The stop switch of a drone sits in the open end of a rectangular tube, 30 × 20 mm outside and 27 × 17 mm inside, and needs a holder that also prevents accidental operation. The bought rocker switch snaps into a 13.5 × 8.5 mm opening in a 2 mm panel; its rim is 15 × 10.5 mm, its body and tabs reach 16.5 mm behind the seat, and its raised rocker stands 3.7 mm in front. A fingertip must work it, while a strap or a flat hand must not. It faces rain and sun, and 120 a year are enough.

At 120 a year a mould would not pay, and the shape has a recess on both sides of a thin floor. So I print it in PA12 powder, which needs no supports.

A plug of 26.8 × 16.8 mm reaches 12 mm into the tube, with 0.1 mm a side for adhesive. A 1.5 mm flange of the tube's own outline covers the cut end and stops it.

The floor is 2 mm thick, as the switch's snaps require, and lies 4.5 mm below the flange's face. The raised rocker then stays 0.8 mm below that face, so a flat hand or a strap bridges it.

The recess is 23.8 × 13.8 mm, which leaves room for a fingertip and for the switch's rim. Behind the floor the plug is hollow, so the body and its leads pass into the tube.

CAD program (OpenSCAD, mm):

```openscad
// Switch guard. Bonded into the end of the spine, at z = 0. Its rim stands round the rocker, so that only a fingertip works it.

$fn = 96;

SPINE_TUBE = [30, 20, 1.5];
BOX_WALL = 2;
SWITCH_CUT = [13.5, 8.5];
GUARD_L = 12;  // the switch lies sunk in the tail end of the spine
GUARD_WALL = 1.5;
GUARD_RECESS = 3;
GUARD_PLAY = 0.2;
eps = 0.01;

w = SPINE_TUBE[0];
h = SPINE_TUBE[1];
wall = SPINE_TUBE[2];
bore_w = w - 2 * wall - GUARD_PLAY;
bore_h = h - 2 * wall - GUARD_PLAY;

module rounded_rectangle(w, h, r) {
    offset(r = r) square([w - 2 * r, h - 2 * r], center = true);
}

module pocket() {
    linear_extrude(GUARD_L)
        rounded_rectangle(bore_w - 2 * GUARD_WALL, bore_h - 2 * GUARD_WALL, 1);
}

difference() {
    union() {
        translate([-w / 2, -h / 2, 0]) cube([w, h, GUARD_WALL]);
        translate([0, 0, -GUARD_L])
            linear_extrude(GUARD_L + eps) rounded_rectangle(bore_w, bore_h, 1);
    }
    translate([0, 0, -GUARD_RECESS]) pocket();
    translate([0, 0, -GUARD_RECESS - BOX_WALL - GUARD_L]) pocket();
    translate([0, 0, -GUARD_L])
        linear_extrude(GUARD_L) square(SWITCH_CUT, center = true);
}
```
